- The hanging arm of a bench's leg lever: it carries the shin rollers and a peg for weight plates.
- Datum: the lever's pivot axis. At rest the arm hangs vertically, its centreline 71 mm in front.
- Top: joins the underside of a 50 mm square arm. That underside rises 20° toward the front and is 1 mm below the datum where the centrelines meet.
- Roller tube: 25 mm, running sideways, at 262 or 348 mm below the datum. It is moved by hand.
- Peg: 25 mm, running fore and aft, 300 mm below the datum.
- A rubber stop meets the arm's rear at about 150 mm below the datum, 46 mm in front of it.
- Load: 450 N of plates, centred 190 mm in front of the arm's centreline and 268 mm below the datum at rest. The lever swings up to 76° forward, and the push may come through the arm above.
- Indoors, sweat; knocks from plates.
- 2,000 a year.

The plates pull with 450 x 0.19 = 86 Nm at the peg, where the holes weaken the arm most. Swung out, they pull with up to 450 x 0.328 = 148 Nm at its top.

I take 50 x 50 x 1.5 tube in mild steel S235. It matches the arm above. With the peg's holes deducted, the section modulus is about 2,690 mm³, so the stress is 32 MPa; the intact top sees 33 MPa.

The peg passes through both the front and rear walls in 25.1 mm holes. Both walls then share its moment, and it can be welded at each. The roller holes are 26 mm and go through the side walls, so the 25 mm tube slides in by hand.

The arm is 377 mm long, cut at 20° on top. It ends 30 mm below the lower roller's axis, which leaves 17 mm under the hole for an end plug. It is sawn, drilled in a jig, and powder coated after welding.

CAD program (OpenSCAD, mm):

```openscad
/*
Drop arm.

The origin is the centre of its lower end; z points up and the front is -x.
The lever's pivot axis, the brief's datum, lies at x = 71, z = 378.
PIVOT_Z, DROP_FOOT and PEG_Z are heights above the floor.
*/

$fn = 96;

SQUARE = 50;
ROUND = 25;
LIGHT = 1.5;  // tube walls
BORE_R = 1;   // the tubes' inside corners
SNUG = 0.1;
SOCKET_X = 38;
PIVOT_Z = 604;
FORK_REACH = 35;
TOP_ANGLE = 20;
DROP_X = -93;
DROP_FOOT = 226;
DROP_HOLES = [30, 116];
ROLLER_HOLE = 26;
PEG_Z = 304;

eps = 0.01;

function step(point, length, angle) = point + length * [cos(angle), sin(angle)];

// Where two lines of the side view cross.
function meet(point, angle, other, other_angle) =
    step(point,
         ((other[0] - point[0]) * sin(other_angle) - (other[1] - point[1]) * cos(other_angle))
             / sin(other_angle - angle),
         angle);

PIVOT = [SOCKET_X - SQUARE / 2 - FORK_REACH, PIVOT_Z];
DROP_TOP = meet([DROP_X, 0], 90, step(PIVOT, SQUARE / 2, -90 - TOP_ANGLE), -TOP_ANGLE);

length = DROP_TOP[1] - DROP_FOOT;
half = SQUARE / 2;

module rounded_square(size, r) {
    offset(r = r) offset(delta = -r) square(size, center = true);
}

// square tube with a sloping top end
module tube() {
    difference() {
        linear_extrude(length + half)
            difference() {
                rounded_square(SQUARE, LIGHT + BORE_R);
                rounded_square(SQUARE - 2 * LIGHT, BORE_R);
            }
        translate([0, 0, length])
            rotate([0, TOP_ANGLE, 0])
                translate([-SQUARE, -SQUARE, 0])
                    cube([2 * SQUARE, 2 * SQUARE, SQUARE]);
    }
}

// roller holes across the arm, peg hole from front to back
module roller_holes() {
    for (z = DROP_HOLES)
        translate([0, 0, z])
            rotate([90, 0, 0])
                cylinder(h = 2 * SQUARE, d = ROLLER_HOLE, center = true);
}

module peg_hole() {
    translate([0, 0, PEG_Z - DROP_FOOT])
        rotate([0, 90, 0])
            cylinder(h = 2 * SQUARE, d = ROUND + SNUG, center = true);
}

difference() {
    tube();
    roller_holes();
    peg_hole();
}
```
